This plate carries a rack drive under a truck and lets it shift toward the rack to set backlash.

Origin: the pinion's axis, on the plate's top face; x points away from the rack.
- The reducer stands on top: 120 mm square, 80 mm pilot, four M8 threads on a 100 mm circle. Its pinion hangs below, 29 to 55 mm down.
- A fixed seat presses on the top face beyond y ±62. Its M10 screws come down at x -31 and 42, y ±81, reaching 18 mm below it.
- The rail's side is at x -54. The rack's top is 30 mm down and reaches out to x -30.
- A jack screw pushes from x 69, 7 mm down.
- An oiling pinion's M8 pin hangs at x 54; a guard's M5 screws sit at x 24, y ±56.

Tooth force: 6 kN peak, reversing, 42 mm below the top. Metal dust. Build rate: 200 a year.

The pinion must stay square to the rack under a reversing 6 kN, so both faces are milled parallel and the 80 mm pilot is bored in the same part. S235 is stiff enough and takes the threads directly.

The plate is 120 x 196 x 20 mm. Its thickness gives the M10 screws 18 mm of thread. Four of them clamp with roughly 100 kN, so friction alone holds the tooth force and no dowel blocks the adjustment.

On the rack side the edge stops 3 mm from the rail, which leaves room to close the backlash. The opposite edge is where the jack screw pushes.

The reducer's M8 screws enter from below in counterbores 9 mm deep. Left proud, their heads would hang 2 mm above the rack. Threads for the oiler's pin and the guard are cut in the same plate, so both move with the pinion. The finish is black oxide.

The part in CadQuery (millimetres):

```python
"""Y drive plate."""

import math
import cadquery as cq

BLADE_T = 44
RACK_H = 22
REDUCER_PILOT, REDUCER_CIRCLE, REDUCER_SCREW = 80, 100, 8
TOOTH_PITCH, PINION_TEETH, FELT_TEETH = 20 / 3, 30, 21
PINION_R, FELT_R = (teeth * TOOTH_PITCH / (2 * math.pi) for teeth in (PINION_TEETH, FELT_TEETH))
PINION_U = BLADE_T / 2 + RACK_H + PINION_R
Y_PLATE_U, Y_PLATE_L, Y_PLATE_T = (25, 145), 196, 20
Y_PLATE_BOLTS = [(u, v) for u in (45, 118) for v in (-81, 81)]
GUARD_SCREWS = [(24, -56), (24, 56)]
CLEAR = {3: 3.4, 4: 4.5, 5: 5.5, 6: 6.6, 8: 9, 10: 11, 12: 13.5}
COUNTERBORE = {5: 9.5, 6: 11, 8: 14, 12: 20}
LEAD_IN = 0.5  # chamfer on fitted bores

plate = (
    cq.Workplane("XY")
    .center(sum(Y_PLATE_U) / 2 - PINION_U, 0)
    .rect(Y_PLATE_U[1] - Y_PLATE_U[0], Y_PLATE_L)
    .extrude(-Y_PLATE_T)
    .edges("|Z")
    .fillet(4)
)

# A fitted through hole with a lead-in at each end.
plate = (
    plate.faces(">Z")
    .workplane(origin=(0, 0, 0))
    .hole(REDUCER_PILOT)
    .edges("%CIRCLE")
    .edges(cq.selectors.RadiusNthSelector(-1))
    .chamfer(LEAD_IN)
)

# Four holes at 45 degrees on a bolt circle.
side = REDUCER_CIRCLE / math.sqrt(2)
plate = (
    plate.faces("<Z")
    .workplane(origin=(0, 0, -Y_PLATE_T))
    .rect(side, side, forConstruction=True)
    .vertices()
    .cboreHole(CLEAR[REDUCER_SCREW], COUNTERBORE[REDUCER_SCREW], REDUCER_SCREW + 1)
)

plate = (
    plate.faces(">Z")
    .workplane(origin=(0, 0, 0))
    .pushPoints([(u - PINION_U, v) for u, v in Y_PLATE_BOLTS])
    .hole(10)
    .faces(">Z")
    .workplane(origin=(0, 0, 0))
    .pushPoints([(PINION_R + FELT_R, 0)])
    .hole(8)
    .faces(">Z")
    .workplane(origin=(0, 0, 0))
    .pushPoints(GUARD_SCREWS)
    .hole(5)
)

result = plate
```
